- Anchors the two jack screws of a nine-pin serial socket inside an instrument's wall. 200 a year.
- Datum: the socket's centre, on the wall's inner face.
- Jack screws: M3, at 12.5 mm either side. Their 6 mm shanks first pass the socket's 1 mm flange and the 2 mm wall.
- The socket's rear shell, 19.3 × 10.7 mm, stands 2.2 mm out of the wall, and its solder cups 6 mm. Wires are already soldered on when this part is fitted.
- Free room: 22 mm to each side, 18 mm below, 19 mm above.
- Load: tightening the jack screws, and tugs on the serial cable.
- Dry interior.

Two loose nuts behind a wired socket are a nuisance to hold, so one plate carries both threads. The shanks have 3 mm left after flange and wall. I make the plate 3 mm thick, which uses all of it: six turns of M3. Laser-cut 5052, drilled and tapped, is enough for hand-tightened screws.

Because the wires are already on, a closed window would mean unsoldering them. The plate is therefore a U. Its notch is 20 mm wide and open on one side, and it slips round the shell with 0.35 mm at each flank and at the bottom.

Outside it measures 33 × 14 mm, well within the free room. That leaves 4 mm from each thread's centre to the outer edge, and a 4.3 mm web joins the two arms. The tight spot is 1 mm of metal between thread and notch, set by the socket's own screw spacing.

The part in CadQuery (millimetres):

```python
"""Socket plate. Nut plate behind the serial socket; its notch slips over the wired socket"""

import cadquery as cq

SIDES = (-1, 1)
PLATE = 3
SERIAL_SCREWS = 25
SERIAL_CUT = (20, 11.4)

half, (wide, high) = SERIAL_SCREWS / 2 + 4, SERIAL_CUT
part = (
    cq.Workplane("XY")
    .polyline([(-half, -10), (half, -10), (half, 4), (wide / 2, 4), (wide / 2, -high / 2), (-wide / 2, -high / 2), (-wide / 2, 4), (-half, 4)])
    .close()
    .extrude(PLATE)
    .edges("|Z")
    .fillet(1.5)
    .faces(">Z")
    .workplane(origin=(0, 0, PLATE))
    .pushPoints([(s * SERIAL_SCREWS / 2, 0) for s in SIDES])
    .hole(3)
)

result = part
```
